Compressed air at up to 6.5 bar swings this shaft through 90° in a chamber 32 mm across, giving at most 0.9 N m; 1,000 are needed a year. From its front end, the chamber runs from z 27 to 39, with O-rings and plastic rings of 10 mm bore in both end walls, and a fixed divider, across from the vane at mid-swing, whose rubber seal rubs on the 10 mm hub; an 8 × 16 × 5 bearing sits from z 43 to 48, clamped by an M5 screw; and an M4 screw entering 7 mm at the front clamps an output flange (6 mm bore 7 deep, then a 6.56 fork), a stop lever at z 11.35 that points the same way as the vane, with an 8 mm hole 6.5 across its flats, which lie along the lever, and a carrier that ends at z 22.25. A U-shaped rubber seal, 2.2 wide and 2.1 high in section, must close the gap to the bore and both end walls at 12 % squeeze.

One piece does all the work here, since a joint between vane and shaft would be one more leak. I turn it from tempered 420 bar as a shaft with a full disc, and the mill leaves a single vane of the disc. Pilot, flats, journal and seal lands are then ground true. Between the end walls the vane bars a full turn under the wheel, so the arc of the hub that the divider's seal rubs on is ground with the shaft rocking.

The vane is 5 mm thick and clears bore and walls by 0.25. Air on it gives 0.65 × 10.75²/2 = 38 N mm per mm of length at the root, or 13 MPa counting only the 8.3 mm between the seal grooves. The grooves are 2.5 wide, with their floors 1.85 from the walls.

The flats are 6.51 apart, so the lever presses on and the fork slides. Taken as a 6.5 mm tube round the M4 thread, that section sees 20 MPa in torsion. The 10 mm hub slopes 0.4 at both ends to open the seals. The journal ends 0.5 inside the bearing, so the M5 head clamps the ring.

The model, in FreeCAD:

```python
"""Rotor, with z = 0 at its front end. Names that end in _AT are counted from 3 mm ahead of that end."""

from math import sqrt
import FreeCAD as App
import Part
from FreeCAD import Vector

LEAD_IN = 0.3
STOP_L = 20
VANE_L = 22
COVER_AT = STOP_L + VANE_L
M4 = 4
M4_CORE = 3.3
BORE_D, HUB_D, CHAMBER_L = 32, 10, 12
CHAMBER_AT = COVER_AT - CHAMBER_L
VANE_T, VANE_GAP, VANE_ROOT_R = 5, 0.25, 3
GLAND_W, GLAND_DEPTH = 2.5, 1.85  # from the groove's floor to the wall that the seal runs on
GLAND_FOOT = HUB_D / 2 + 0.05  # where the vane's groove ends, just clear of the hub
REAR_BEARING, REAR_BEARING_AT = (8, 16, 5, 10.6), 46  # 688: the M5 screw clamps its inner ring
TIGHT, SLIP, END_PLAY = 0.01, 0.01, 0.5  # m5 and H7; g6 and H7
PLUG_AT = REAR_BEARING_AT + REAR_BEARING[2]
ROTOR_AT, PILOT_D, PILOT_L, STEM_D, FLATS = 3, 6, 7, 8, 6.5
HUB_RAMP = 0.4  # the hub's ends slope by this much, over twice the length, to open the seals that go over them
ROTOR_L = PLUG_AT - END_PLAY - ROTOR_AT
ROTOR_FRONT_TAPPED = 8.1
ROTOR_FRONT_DRILLED = 9.2
M5 = 5
M5_CORE = 4.2
ROTOR_REAR_TAPPED = 9.2
ROTOR_REAR_DRILLED = 10.5
MAGNET_D = 5
CARRIER_GAP = 0.25
SHOULDER_AT = STOP_L + CARRIER_GAP + MAGNET_D


def bore(part, z, inward, *steps):
    """Sinks a stepped hole into the end face at z. Steps are (diameter, depth), the widest first."""
    for diameter, depth in steps:
        part = part.cut(Part.makeCylinder(diameter / 2, depth, Vector(0, 0, z), inward))
    return part


def section(*points):
    """Half of a round piece's section, through (radius, z) points."""
    corners = [Vector(radius, 0, z) for radius, z in points]
    return Part.Face(Part.makePolygon(corners + corners[:1]))


def rotor_profile():
    """The shaft's outside as (radius, z): pilot, stem, hub, rear journal."""
    pilot, stem, hub, journal = (PILOT_D - SLIP) / 2, (STEM_D + TIGHT) / 2, HUB_D / 2, (REAR_BEARING[0] - SLIP) / 2
    front, rear = SHOULDER_AT - ROTOR_AT, REAR_BEARING_AT - ROTOR_AT
    return [(pilot - LEAD_IN, 0), (pilot, LEAD_IN), (pilot, PILOT_L), (stem, PILOT_L + stem - pilot),
            (stem, front), (hub - HUB_RAMP, front), (hub, front + 2 * HUB_RAMP), (hub, rear - 2 * HUB_RAMP), (hub - HUB_RAMP, rear),
            (journal, rear), (journal, ROTOR_L - LEAD_IN), (journal - LEAD_IN, ROTOR_L)]


def vane_outline(z):
    """The vane with its root fillets, closed by a chord inside the hub."""
    hub, side, tip = HUB_D / 2, VANE_T / 2, BORE_D / 2 - VANE_GAP
    x = side + VANE_ROOT_R
    y = -sqrt((hub + VANE_ROOT_R) ** 2 - x ** 2)  # the root fillet's centre is at (x, y)
    scale = hub / (hub + VANE_ROOT_R)
    mid_x, mid_y = (x * scale + side) / 2 - x, (y * scale + y) / 2 - y
    reach = VANE_ROOT_R / sqrt(mid_x ** 2 + mid_y ** 2)
    right = [Vector(x * scale, y * scale, z), Vector(x + mid_x * reach, y + mid_y * reach, z),
             Vector(side, y, z), Vector(side, -sqrt(tip ** 2 - side ** 2), z)]
    left = [Vector(-p.x, p.y, p.z) for p in right]
    return Part.Face(Part.Wire([
        Part.Arc(right[0], right[1], right[2]).toShape(),
        Part.LineSegment(right[2], right[3]).toShape(),
        Part.Arc(right[3], Vector(0, -tip, z), left[3]).toShape(),
        Part.LineSegment(left[3], left[2]).toShape(),
        Part.Arc(left[2], left[1], left[0]).toShape(),
        Part.LineSegment(left[0], right[0]).toShape(),
    ]))


def gland_slot(y, z):
    """A slot along z, centred on (0, y, z), twice as long as it is wide."""
    r = GLAND_W / 2
    a, b = Vector(-r, y, z - r), Vector(-r, y, z + r)
    c, d = Vector(r, y, z + r), Vector(r, y, z - r)
    return Part.Face(Part.Wire([
        Part.LineSegment(a, b).toShape(),
        Part.Arc(b, Vector(0, y, z + GLAND_W), c).toShape(),
        Part.LineSegment(c, d).toShape(),
        Part.Arc(d, Vector(0, y, z - GLAND_W), a).toShape(),
    ]))


wall = CHAMBER_AT - ROTOR_AT
tip = BORE_D / 2 - VANE_GAP
rotor = section((0, 0), *rotor_profile(), (0, ROTOR_L)).revolve(Vector(0, 0, 0), Vector(0, 0, 1), 360)

# vane, blended into the hub
rotor = rotor.fuse(vane_outline(wall + VANE_GAP).extrude(Vector(0, 0, CHAMBER_L - 2 * VANE_GAP)))

# seal groove: along the tip, and down both ends to the hub
for z in (wall + GLAND_DEPTH - GLAND_W, wall + CHAMBER_L - GLAND_DEPTH + GLAND_W):
    rotor = rotor.cut(gland_slot(-GLAND_FOOT, z).extrude(Vector(0, -tip, 0)))
rotor = rotor.cut(Part.makeBox(GLAND_W, GLAND_DEPTH, CHAMBER_L, Vector(-GLAND_W / 2, -BORE_D / 2, wall)))

# two flats for the flange, the catch and the magnet carrier
flat = (FLATS + TIGHT) / 2
for x in (flat, -flat - STEM_D):
    rotor = rotor.cut(Part.makeBox(STEM_D, STEM_D, SHOULDER_AT - ROTOR_AT - PILOT_L, Vector(x, -STEM_D / 2, PILOT_L)))

rotor = bore(rotor, 0, Vector(0, 0, 1), (M4, ROTOR_FRONT_TAPPED), (M4_CORE, ROTOR_FRONT_DRILLED))
rotor = bore(rotor, ROTOR_L, Vector(0, 0, -1), (M5, ROTOR_REAR_TAPPED), (M5_CORE, ROTOR_REAR_DRILLED))

result = rotor.removeSplitter()
Part.show(result)
```
